At one side of a palletizing robot's elbow the shaft carries on through the bearing housing as a 50 mm shank, and the housing must be closed round it. Take the housing's outer face as datum: the outer ring of a 32012 taper roller bearing lies 12 mm below it in a 95 mm bore, and a swinging lever passes 15 mm above it. The closing part sits on a 0.5 mm shim, sets the bearing's preload and bears up to 9 kN of thrust. It holds a 50 x 62 x 5 lip seal and must let grease be pumped into the bearing from outside. The housing offers six M6 threads on a 136 mm circle. Yearly need: 300, for work in abrasive dust.

Only 15 mm is free above the housing, so thickness decides the form. The flange is 12 mm thick and stands on its shim at 12.5 mm, which leaves 2.5 mm to the lever. Countersunk screws keep their heads flush.

The part is turned from C45 and drilled in a jig. Its 94.94 mm spigot is 12.5 mm long and reaches the bearing's outer ring through the shim's thickness. An 85 mm recess in the spigot clears the cage and leaves about 900 mm² between the chamfers to press on the ring, so 9 kN gives 10 MPa.

Further in, a 62 mm bore takes the seal behind a lip with a 52 mm hole. A flush nipple screws into the flange's rim, where it adds no height. A 4 mm drilling leads from it to a short 5 mm hole into the recess, so grease arrives beside the rollers.

The model, in CadQuery:

```python
"""Elbow ring. z = 0 is the flange's underside, which lies on the shim 0.5 above the housing's outer face; z points down into the housing."""

import cadquery as cq

PLAY = 0.06
SINK = 2.24  # head of an ISO 10642 screw, in diameters
ELBOW_HUB_Y = 96
ELBOW_Y = 155
ELBOW_R = 79
PIN_D = 50
COVER_T = 12
ELBOW_PCD = 136
CAP_SCREWS = 6
EYE_SEAL = (50, 62, 5)
MAIN_BEARING = (60, 95, 23, 17.5)
SPACER_L = 24
SHAFT_PLATE_T = 8
SHIM = 0.5  # under the flange, whose spigot presses on the bearing's outer ring; picked from 0.3 to 0.7, and a thinner one raises the preload
CHAMFER = 0.8

CAP_RECESS = 85
NIPPLE_ANGLE, NIPPLE_Z = -30, -5.5

ELBOW_SPIGOT = ELBOW_Y + SHIM - ELBOW_HUB_Y - SPACER_L - MAIN_BEARING[2]
ELBOW_FLOOR = ELBOW_SPIGOT - SHAFT_PLATE_T - 2

spigot_r = (MAIN_BEARING[1] - PLAY) / 2
recess_r = CAP_RECESS / 2
seal_r = EYE_SEAL[1] / 2
pin_r = (PIN_D + 2) / 2

# The profile of the turned piece, as (radius, z). Outer corners get a lead-in.
profile = [
    (ELBOW_R - CHAMFER, -COVER_T),
    (ELBOW_R, -COVER_T + CHAMFER),
    (ELBOW_R, -CHAMFER),
    (ELBOW_R - CHAMFER, 0),
    (spigot_r, 0),
    (spigot_r, ELBOW_SPIGOT - CHAMFER),
    (spigot_r - CHAMFER, ELBOW_SPIGOT),
    (recess_r + CHAMFER, ELBOW_SPIGOT),
    (recess_r, ELBOW_SPIGOT - CHAMFER),
    (recess_r, ELBOW_FLOOR),
    (seal_r + CHAMFER, ELBOW_FLOOR),
    (seal_r, ELBOW_FLOOR - CHAMFER),
    (seal_r, -8),
    (pin_r + CHAMFER, -8),
    (pin_r, -8 - CHAMFER),
    (pin_r, -COVER_T + CHAMFER),
    (pin_r + CHAMFER, -COVER_T),
]
piece = cq.Workplane("XZ").polyline(profile).close().revolve(360, (0, 0, 0), (0, 1, 0))

# Holes for M6 ISO 10642 screws
piece = (
    piece.faces("<Z").workplane(origin=(0, 0, -COVER_T))
    .polarArray(ELBOW_PCD / 2, 0, 360, CAP_SCREWS)
    .cskHole(6.6, SINK * 6, 90)
)

# The thread of a flush nipple, the way behind it, and the hole up to it from the recess
grease_r = recess_r - 5
nipple = (ELBOW_R, 0, NIPPLE_Z)
thread = cq.Workplane("YZ", origin=nipple).circle(6 / 2).extrude(-8)
pilot = cq.Workplane("YZ", origin=nipple).circle(5 / 2).extrude(-11)
way = cq.Workplane("YZ", origin=nipple).circle(4 / 2).extrude(-(ELBOW_R - grease_r))
outlet = (
    cq.Workplane("XY", origin=(grease_r, 0, ELBOW_FLOOR))
    .circle(5 / 2)
    .extrude(-(ELBOW_FLOOR - NIPPLE_Z + 2.5))
)
grease = thread.union(pilot).union(way).union(outlet)

result = piece.cut(grease.rotate((0, 0, 0), (0, 0, 1), NIPPLE_ANGLE))
```
